A 16 mm steel rod, pulled to 10 kN, crosses the flat top or underside of a transformer's yoke, and a pad must keep it off the bare edges of the core sheets and spread its pressure, in hot oil. The flat is 74 mm wide; the rod bends toward the yoke 33 mm to each side of the middle, by 15° where it passes over a yoke and by 6° where it passes under, with a 24 mm radius on the inside of the bend, and one pad has to suit both. Measured along the yoke, the rings under neighbouring coils leave a 29 mm gap for it, and pad and rod together must fit under a board barrier 26 mm above the lower yoke; the yearly need is 960.

Steel touching the sheet edges would join them electrically, so the pad is laminated pressboard. It is sawn from a long bevelled strip, which needs no tooling for each piece.

It covers the full 74 mm flat and is 25 mm wide, which leaves 2 mm to each coil ring. At 6 mm thick, pad and rod take 22 of the 26 mm under the barrier.

The 15° rod presses at each bend with 10,000 × sin 15° = 2.6 kN. Two bends on 74 × 25 mm make 2.8 MPa on the yoke.

By the pad's edge the underside of that rod has dropped about 1.35 mm. On a square edge it would ride on the corners and lift off the middle. The top therefore falls by 1.4 mm over the last 8 mm at each end, and the rod bears on both sides of its bend. The 6° rod drops less, and lies on the flat between the bevels.

CAD program (FreeCAD, mm):

```python
"""Tie pad. Bevelled, so that it bears the tie on both sides of each bend."""

import FreeCAD as App
import Part
from FreeCAD import Vector

PACKETS = ((270, 37), (250, 63), (230, 80), (215, 89), (195, 100), (175, 109), (135, 122))  # sheet width, outer face
CORE_FLAT = 2 * PACKETS[0][1]
TIE_PAD, PAD_BEVEL = (CORE_FLAT, 25, 6), (8, 1.4)


def tie_pad_section():
    end, high = TIE_PAD[0] / 2, TIE_PAD[2]
    half = ((end, 0), (end, high - PAD_BEVEL[1]), (end - PAD_BEVEL[0], high))
    return [*half, *[(-x, z) for x, z in half[::-1]]]


points = [Vector(x, -TIE_PAD[1] / 2, z) for x, z in tie_pad_section()]
section = Part.Face(Part.makePolygon([*points, points[0]]))

result = section.extrude(Vector(0, TIE_PAD[1], 0))
Part.show(result)
```
